Two of these in each switch, 100,000 a year, press a steel roller against a star-shaped plastic cam and so give the handle its snap. The roller is 7 mm in diameter and 8 long, with axle ends 2.5 mm across and 11.6 over all. Measured from the roller's centre at rest, the fixed wall behind is 18.7 mm away, and the part moves 5.6 mm toward it. A lug on the cam passes 1.6 mm in front of that centre. Two springs of 9.5 mm outside diameter, 18.1 mm long at rest, bear on the wall 9.8 mm to each side; each gives 28 N at rest and 78 N at full travel. The greased PA6 channel is 31.9 mm wide and 12.3 high.

It slides at every operation under up to 156 N, in a PA6 channel. Acetal runs well on that and moulds accurately, so it is injection moulded, drawn along its travel.

The body is 31.6 x 12 mm, with 0.3 mm of play in the channel both ways. The springs sit beside the roller in pockets 11.8 mm deep. Their seats are therefore only 0.6 mm behind the roller's centre, which leaves them the full 18.1 mm. At full travel the pockets enclose nearly the whole 12.5 mm spring, so it cannot buckle.

The back ends 12.4 mm behind the roller's centre, leaving 0.7 mm to the wall at full travel. The front stands 0.9 mm forward and clears the cam's lug.

The axle lies in slots open to the front, 2.58 mm wide, so the roller drops in and the cam keeps it there. Each cheek supports about 1.65 mm of axle: 78 / (2.5 x 1.65) ≈ 19 MPa.

CAD program (OpenSCAD, mm):

```openscad
// Detent slider. Origin at the centre of its roller, z outward; a spring lies in a pocket on each side

$fn = 96;

DRAFT = 0.5;
WALL = 2;
PLAY = 0.3;
ROLLER_D = 7;
ROLLER_L = 8;
AXLE_D = 2.5;

// both ends clear a gate vestige
SLIDER_W = 31.6;
SLIDER_H = 12;
SLIDER_L = 12.4;
SLIDER_FRONT = 0.9;
SLIDER_SEAT = 0.6;
DETENT_Y = 9.8;

DETENT_SPRING_D = 9.5;
EPS = 0.01;

// A drafted boss or hole from z0 to z1, with draft toward z1.
// ease rounds the edge at z1; over lengthens a cutter past z0.
module post(d, z0, z1, ease = 0, over = 0) {
    h = abs(z1 - z0);
    slope = tan(DRAFT);
    steps = 16;
    arc_x = d / 2 - (h - ease) * slope - ease / cos(DRAFT);
    end = ease > 0
        ? [for (i = [0 : steps])
            let (a = DRAFT + (90 - DRAFT) * i / steps)
            [arc_x + ease * cos(a), h - ease + ease * sin(a)]]
        : [[d / 2 - h * slope, h]];

    translate([0, 0, z0])
        mirror([0, 0, z1 < z0 ? 1 : 0])
            rotate_extrude()
                polygon(concat(
                    [[0, -over], [d / 2 + over * slope, -over]],
                    end,
                    [[0, h]]
                ));
}

// A drafted wall or pocket, with corners of radius r at z0.
module block(w, h, z0, z1, r, ease = 0, over = 0) {
    hull()
        for (x = [-1, 1], y = [-1, 1])
            translate([x * (w / 2 - r), y * (h / 2 - r), 0])
                post(2 * r, z0, z1, ease, over);
}

difference() {
    block(SLIDER_W, SLIDER_H, SLIDER_L, -SLIDER_FRONT, r = 4);

    // spring pockets
    for (x = [-DETENT_Y, DETENT_Y])
        translate([x, 0, 0])
            post(DETENT_SPRING_D + 0.45, SLIDER_L, SLIDER_SEAT, over = EPS);

    // roller pocket
    block(ROLLER_D + 2 * PLAY, ROLLER_L + PLAY, -SLIDER_FRONT, ROLLER_D / 2 + 0.4,
          r = 0.8, ease = 0.7, over = EPS);

    // pocket behind the roller's wall
    block(ROLLER_D, ROLLER_L + PLAY, SLIDER_L, ROLLER_D / 2 + 0.4 + WALL,
          r = 1, ease = 0.8, over = EPS);

    // axle slot, open at the front
    rotate([90, 0, 0])
        linear_extrude(2 * SLIDER_H, center = true)
            hull()
                for (z = [-1, 0.04])
                    translate([0, z])
                        circle(d = AXLE_D + 0.08);
}
```
